- Holds a 4.5 mm cable along the top of a fixator's ring. The cable already has its ends fitted, so it can't be threaded through.
- Fitted and removed by hand, without tools, on a patient.
- Ring: 8 mm thick, with an 8.2 mm through hole whose edges are chamfered by 0.4 mm. Both faces are free round the hole.
- The cable's axis passes over the hole's axis, 7.8 mm above the ring, and must be able to slide lengthwise.
- Load: the cable's weight and an occasional tug.
- Worn for months, wet at times.
- 1,200 a year.

With the cable's ends closed off, the guide has to open, and the ring's hole can keep it shut. It is a hairpin: a slot 4.4 mm wide runs from the eye down through foot and peg. The legs are slipped over the cable and then pushed into the hole, which stops them spreading.

The eye is 4.8 mm, so the cable slides, with 2 mm of wall round it. A foot 14 mm across rests on the ring.

The peg is 8.1 mm in an 8.2 mm hole. Its barbs stand out 0.7 mm a side and catch 0.15 mm below the ring's lower face. To pass the hole each leg bends in by 0.65 mm, for which the slot leaves room. Pinched from below, the legs let go again.

Acetal takes this repeated bending and slides well on a cable jacket. The moulding parts on its plane of symmetry, so the foot and the slot above the peg draft both ways and no slide is needed. Through the peg the slot is straight: it is only 2.3 mm deep on each side of the parting, and draws without draft.

The model, in CadQuery:

```python
"""Cable guide. A hairpin: it is slipped over the cable between its legs, and then pushed into the ring."""

import math
import cadquery as cq

RING_T = 8
DRAFT = 0.7
TRUNK_D = 4.5
PEG_D = 8.1
PEG_BARB = 0.7
PEG_PLAY = 0.15
GUIDE_SLIT = 4.4
GUIDE_FOOT = 14
GUIDE_EYE_Z = 7.8
GUIDE_W = 5


def lean(length, angle=DRAFT):
    return length * math.tan(math.radians(angle))


def turned(profile):
    """A body of revolution about z from corners (radius, z)."""
    return cq.Workplane("XZ").polyline(profile).close().revolve(360, (0, 0, 0), (0, 1, 0))


def peg(slit):
    """A split peg with barbs for a fixing hole; its legs spring along x from the top of the eye, and a thumb pushes it in with 2 to 3 N."""
    r, catch, end = PEG_D / 2, -RING_T - PEG_PLAY, -RING_T - 3.2
    return (
        turned([(0, 0.5), (r, 0.5), (r, catch), (r + PEG_BARB, catch), (r + PEG_BARB, catch - 0.4), (r - 0.3, end), (0, end)])
        .intersect(cq.Workplane("XY").box(3 * r, 4.6, 3 * RING_T))
        .cut(cq.Workplane("XY").box(slit, 2 * r, 2 * RING_T).translate((0, 0, -RING_T)))
    )


eye, wall = TRUNK_D / 2 + 0.15, 2
arch = (
    cq.Workplane("XZ")
    .moveTo(-eye - wall, 1)
    .lineTo(-eye - wall, GUIDE_EYE_Z)
    .threePointArc((0, GUIDE_EYE_Z + eye + wall), (eye + wall, GUIDE_EYE_Z))
    .lineTo(eye + wall, 1)
    .close()
    .extrude(GUIDE_W / 2, both=True)
    .faces("|Y")
    .edges("not <Z")
    .fillet(0.8)
)

r, edge = GUIDE_FOOT / 2, 0.5
foot = turned([(0, -0.5), (r - edge, -0.5), (r, -0.5 + edge), (r, 2.2 - edge), (r - edge, 2.2), (0, 2.2)]).intersect(
    cq.Workplane("XZ", origin=(0, 0, 2.1 / 2)).rect(2 * GUIDE_FOOT, 2.1).extrude(GUIDE_FOOT, both=True, taper=DRAFT)
)

near, far = GUIDE_SLIT / 2, GUIDE_SLIT / 2 + lean(GUIDE_FOOT)
slit = (
    cq.Workplane("XY", origin=(0, 0, -1))
    .polyline([(-near, 0), (-far, GUIDE_FOOT), (far, GUIDE_FOOT), (near, 0), (far, -GUIDE_FOOT), (-far, -GUIDE_FOOT)])
    .close()
    .extrude(GUIDE_EYE_Z + 1)
)

guide = (
    arch.union(foot)
    .union(peg(GUIDE_SLIT))
    .cut(cq.Workplane("XZ", origin=(0, 0, GUIDE_EYE_Z)).circle(eye).extrude(GUIDE_W, both=True))
    .cut(slit)
)

result = guide
```
